In a small air pump, this rod turns the motion of an eccentric into the stroke of a rubber diaphragm, at 5000 rpm and with about 3 N each way. The eccentric's journal is greased acetal, 4.9 mm in diameter and 0.8 mm off the shaft's centre, between two cheeks 5.9 mm across and 3.5 mm apart. From the journal's centre, the diaphragm's hub rests 11.5 mm away. The hub is 6.5 mm across and 1.5 thick with a 3.6 mm hole, and must be squeezed to 1.2 under a 6 mm washer and a 2.2 x 6.5 tapping screw. The rod's end works through a 9.5 mm hole in the bracket. The pump should run for years without new grease. We build 30,000 a year.

PA6 runs well on acetal; two unlike plastics are less prone to seize. The rod is moulded, parted through its shank, and the eye is then reamed to 5 mm, leaving 0.1 mm for grease.

The eye is 3.2 mm wide, so it has 0.3 mm of play between the cheeks. At 3 N the journal sees 0.2 MPa at 1.3 m/s, too much for these plastics to run dry; how long one greasing lasts is to be tested. The eye's wall is 1.3 mm, and its two sides together carry less than 0.5 MPa.

Between the cheeks the rod is no thicker than its eye. Beyond them it grows to 4.4 mm, which leaves 1.35 mm of wall round the screw's 1.7 mm pilot.

The head is 6.5 mm across, like the hub. A spigot 1.2 mm high stands on it, and the washer lands there. So the screw can be driven tight while the rubber is always squeezed to 1.2 mm.

The model, in CadQuery:

```python
"""Pump rod. The washer seats on the spigot, which sets the squeeze of the diaphragm's hub. With stock: as moulded"""

import cadquery as cq

PILOT = 1.7
ROD_L, ROD_W, ROD_EYE, ROD_BORE, ROD_HEAD, ROD_SPIGOT = 11.5, 3.2, 7.6, 5, 6.5, 3.6
DIAPHRAGM_SEAT = 1.2


def turned(profile):
    """Revolves (diameter, height) points about the z axis."""
    points = [(d / 2, z) for d, z in profile]
    return cq.Workplane("XZ").polyline(points).close().revolve(360, (0, 0, 0), (0, 1, 0))


stock = 0

top = ROD_L + DIAPHRAGM_SEAT
rod = turned([(0, 2), (ROD_W - 0.2, 2), (ROD_W - 0.2, 3.2), (4.4, 4.5), (4.4, ROD_L - 1.7), (ROD_HEAD, ROD_L - 1.2), (ROD_HEAD, ROD_L),
              (ROD_SPIGOT, ROD_L), (ROD_SPIGOT, top), (0, top)])
eye = cq.Workplane("XZ").circle(ROD_EYE / 2).extrude(ROD_W / 2, both=True)
bore = cq.Workplane("XZ").circle((ROD_BORE - stock) / 2).extrude(5, both=True)
pilot = cq.Workplane("XY", origin=(0, 0, top)).circle(PILOT / 2).extrude(-6.8)

result = rod.union(eye).cut(bore).cut(pilot)
```
